We need 1,600 of these a year. Each holds one drone arm, a 22 mm tube, down into a saddle. Measure from the tube's axis.

The saddle's top face is 0.5 mm below the axis. It is 10 mm thick along the tube and has two M3 threads, 17.5 mm either side. The aircraft's upper plate has its underside 29 mm above the axis, with two M3 clearance holes 6 mm either side. That plate must come off for service while the arm stays clamped, so the two joints can't share screws.

In a hard landing the tube pushes upward on this part with 1.2 kN. The part must grip the tube before it meets the saddle.

Two joints at different heights suggest a stepped shape: low ears for the clamp screws, and a tower for the plate. I mill it from 10 mm thick 6061, to match the saddle, with the whole profile and the 22 mm bore cut from one side.

The ears are 44 mm across and rise to 12 mm above the axis. Their underside stops 0.5 mm above the axis, so a 1 mm gap remains to the saddle and the screws squeeze the tube. Each screw carries 0.6 kN of the landing load, about 120 MPa in an M3.

The tower is 20 mm wide and rises to 29 mm. Its two M3 threads are 8.5 mm deep and end well above the bore. A 4.5 mm radius joins tower and ear, and stops 0.25 mm short of a 5.5 mm screw head. The clamp screws can be reached only with the plate off, but they hold without it.

The part in CadQuery (millimetres):

```python
"""Root cap. Upside down, below the tube's axis, which is x."""

import cadquery as cq

TAP_DRILL = {2: 1.6, 2.5: 2.05, 3: 2.5, 4: 3.3, 5: 4.2}
CLEAR = {2: 2.2, 2.5: 2.7, 3: 3.4, 4: 4.5, 5: 5.5}
ARM_Z = 428
ARM_D = 22
UPPER_Z = 457
CLAMP_T = 10
CLAMP_W = 44
CLAMP_PITCH = 35
CLAMP_GAP = 1
CLAMP_CAP_H = UPPER_Z - ARM_Z
CAP_EAR_H, CAP_TOWER_W, CAP_TOWER_PITCH = 12, 20, 12  # a root cap's ears take the clamp screws, its tower the upper plate
SIDE = "YZ"  # sketches in y and z; distances run toward +x


def tapped_holes(thread, face, depth, at):
    """Blind threads going up from face; the tap drill goes one diameter further."""
    holes = cq.Workplane("XY", origin=(0, 0, face)).pushPoints(at)
    core = holes.circle(TAP_DRILL[thread] / 2).extrude(depth + thread)
    return holes.circle(thread / 2).extrude(depth, combine=False).union(core)


half = [
    (CLAMP_W / 2, -CLAMP_GAP / 2),
    (CLAMP_W / 2, -CAP_EAR_H),
    (CAP_TOWER_W / 2, -CAP_EAR_H),
    (CAP_TOWER_W / 2, -CLAMP_CAP_H),
]
inner_corners = cq.selectors.BoxSelector(
    (-1, -CAP_TOWER_W / 2 - 1, -CAP_EAR_H - 1),
    (1, CAP_TOWER_W / 2 + 1, -CAP_EAR_H + 1),
)

body = (
    cq.Workplane(SIDE)
    .polyline(half + [(-y, z) for y, z in reversed(half)])
    .close()
    .extrude(CLAMP_T / 2, both=True)
    .edges("|X").edges(inner_corners).fillet(4.5)
    .edges("|X and (<Y or >Y or <Z)").fillet(1)
)

arm = cq.Workplane(SIDE).circle(ARM_D / 2).extrude(CLAMP_T, both=True)
clamp_screws = (
    cq.Workplane("XY")
    .pushPoints([(0, -CLAMP_PITCH / 2), (0, CLAMP_PITCH / 2)])
    .circle(CLEAR[3] / 2)
    .extrude(-CAP_EAR_H)
)
plate_screws = tapped_holes(3, -CLAMP_CAP_H, 8.5, [(0, -CAP_TOWER_PITCH / 2), (0, CAP_TOWER_PITCH / 2)])

result = body.cut(arm).cut(clamp_screws).cut(plate_screws)
```
